One of two ribs that form a panel clamp's sliding hook; this one also carries the hook on its guides.
- Datum: centre of the upper rail block (x rearward, z up).
- Two size 30 rail blocks, 120 mm long and 60 mm high, at z = 0 and −170; M8 threads at ±30 × ±20 mm in each.
- Finger plate: outer face at x = −391, lower end at z = −230. The arm plate's top is at z = 73. Both are welded to the rib.
- A nut plate joins the ribs behind x = −4, around the clamp screw at z = −80. The load cell lies in front of it, and its lead leaves through the rib at x = −11, z = −80.
- A fixed tie bar crosses above the hook; its underside is at z = 139.
- Grip 9 kN, shared by both ribs, at the finger pad's middle, z = −80. The finger also carries a quarter of a 600 kg panel.
- The hook's tail must end the stroke before the blocks meet anything.
- 120 a year.

The rib follows the force: up the finger, over the panel and down to the nut plate, where the screw pulls. The rail blocks above and below it slide along the grip, and take none of it. A C-shape like this is simplest as one laser-cut plate, 12.7 mm S355, 479 × 352 mm.

Its neck, between arm plate and tail, has no plate to help it. It is 55 mm deep, as much as fits under the tie bar with 11 mm to spare. Half the grip bends it by 4.5 kN × 180 mm = 0.81 kN·m, or 125 MPa, and the pull adds 6 MPa.

The tail is 124 mm long, 2 mm more than the blocks at each end, so it touches the stops first. A seat is milled 1.5 mm deep across both blocks after welding. Its upper shoulder rests on the upper block, so the weight of a level panel doesn't hang on the eight M8 screws. Two further 9 mm holes hold the rib on the mill, and an 11 mm hole passes the sensor lead. The seat is on one face, which makes the rib left-handed.

The model, in FreeCAD:

```python
"""Hook inner rib left, in side view: x rearward, y up. The brief's datum lies at x = -285.95, y = 670."""

import math
import FreeCAD as App
import Part
from FreeCAD import Vector

T2 = 1.9
T6 = 6.35
T13 = 12.7
T19 = 19.05
FACED = 1.5
CLEAR = {3: 3.4, 4: 4.5, 5: 5.5, 6: 6.6, 8: 9, 10: 11, 12: 13.5, 16: 17.5}
PORT_D = 36
BLOCK, BLOCK_HOLES = (120, 60, 45), [(x, y) for x in (-30, 30) for y in (-20, 20)]
BEAM_WALL = 6.35
BEAM_PORT = 40
PANEL = (160, 2500, 500)
PANEL_X = -490
THICKNESSES = (75, 250)
OPENINGS = (THICKNESSES[0] - 10, THICKNESSES[1] + 25)  # between the pads: room to squeeze the thinnest panel, and to go over the thickest
RUBBER_T = 8
FINGER_X = PANEL_X - PANEL[0] - RUBBER_T - T6 - T13  # outer face of the finger
JAW_X = PANEL_X + RUBBER_T + T6
FRAME_X = JAW_X + T13
TAIL_L = BLOCK[0] + 4  # a hook's tail ends the stroke, before its blocks meet anything
CLAMP_RAILS = (500, 670)
CLAMP_BLOCK_X = FRAME_X + OPENINGS[1] - PANEL[0] + TAIL_L / 2
FINGER_Z, ARM_Z, RIB_X = 440, 730, -703
CLAMP_SCREW_Z = 590
CLAMP_NUT_X = -290
CELL_T = 14.5
CELL_X = CLAMP_NUT_X - CELL_T / 2
RIB_FIXTURE = [(-430, 770), (-320, 770)]
GROMMETS = {"Small grommet": (12, 7, T2), "Large grommet": (20, 14, T2), "Tray grommet": (40, 34, T2),
            "Beam grommet": (BEAM_PORT, 34, BEAM_WALL), "Plate grommet": (PORT_D, 30, T19), "Lead grommet": (14, 8, T19), "Rib grommet": (11, 6, T13 - FACED),
            "Trunk grommet": (14, 8, T2), "Fork grommet": (18, 12, T13), "Cheek grommet": (18, 12, T6)}  # hole, bore and wall


def profile(points):
    """A face through corners (x, y), or (x, y, radius) where the corner is rounded."""
    corners, runs = [Vector(p[0], p[1], 0) for p in points], []
    for k, (p, here) in enumerate(zip(points, corners)):
        if len(p) < 3 or not p[2]:
            runs.append([here])
            continue
        back, on = (corners[k - 1] - here).normalize(), (corners[(k + 1) % len(corners)] - here).normalize()
        half = back.getAngle(on) / 2
        runs.append([here + back * (p[2] / math.tan(half)), here + (back + on).normalize() * (p[2] / math.sin(half) - p[2]), here + on * (p[2] / math.tan(half))])
    edges = []
    for run, after in zip(runs, runs[1:] + runs[:1]):
        if len(run) == 3:
            edges.append(Part.Arc(*run).toShape())
        if (after[0] - run[-1]).Length > 1e-6:
            edges.append(Part.LineSegment(run[-1], after[0]).toShape())
    return Part.Face(Part.Wire(edges))


def holes(d, points, reach=60):
    """Holes square through a plate that lies on the XY plane."""
    return [Part.makeCylinder(d / 2, 2 * reach, Vector(x, y, -reach)) for x, y in points]


def block(x0, x1, y0, y1, z0, z1):
    return Part.makeBox(x1 - x0, y1 - y0, z1 - z0, Vector(x0, y0, z0))


def faced(bands, top=0):
    """Milled seats (x0, x1, y0, y1) in a plate's underside, or in its top if that height is given."""
    return [block(*band, *((top - FACED, top) if top else (0, FACED))) for band in bands]


TAIL_X, TAIL_Z = (CLAMP_BLOCK_X - TAIL_L / 2, CLAMP_BLOCK_X + TAIL_L / 2), CLAMP_RAILS[0] - 34
CLAMP_BLOCK_SEAT = [(*TAIL_X, TAIL_Z, CLAMP_RAILS[1] + BLOCK[1] / 2)]  # its shoulder rests on the upper block


def rib_line(low):
    """A hook's rib, from the finger's tip over the elbow and down its tail."""
    front, rear = TAIL_X
    return profile([(FINGER_X, FINGER_Z + 6), (RIB_X, 520, 150), (RIB_X, 785, 48), (-430, 798, 100), (-298, 798, 20), (-298, 735, 15), (rear, 712, 8), (rear, low, 8), (front, low, 8),
                    (front, ARM_Z + T13, 14), (FINGER_X, ARM_Z + T13)])


def make_inner_rib(side):
    rib = rib_line(TAIL_Z).extrude(Vector(0, 0, T13))
    cuts = faced(CLAMP_BLOCK_SEAT, T13 * (side > 0))
    cuts += holes(CLEAR[8], [(CLAMP_BLOCK_X + a, z + b) for a, b in BLOCK_HOLES for z in CLAMP_RAILS] + RIB_FIXTURE)
    cuts += holes(GROMMETS["Rib grommet"][0], [(CELL_X, CLAMP_SCREW_Z)])  # for the load cell's lead
    for tool in cuts:
        rib = rib.cut(tool)
    return rib


result = make_inner_rib(-1)
Part.show(result)
```
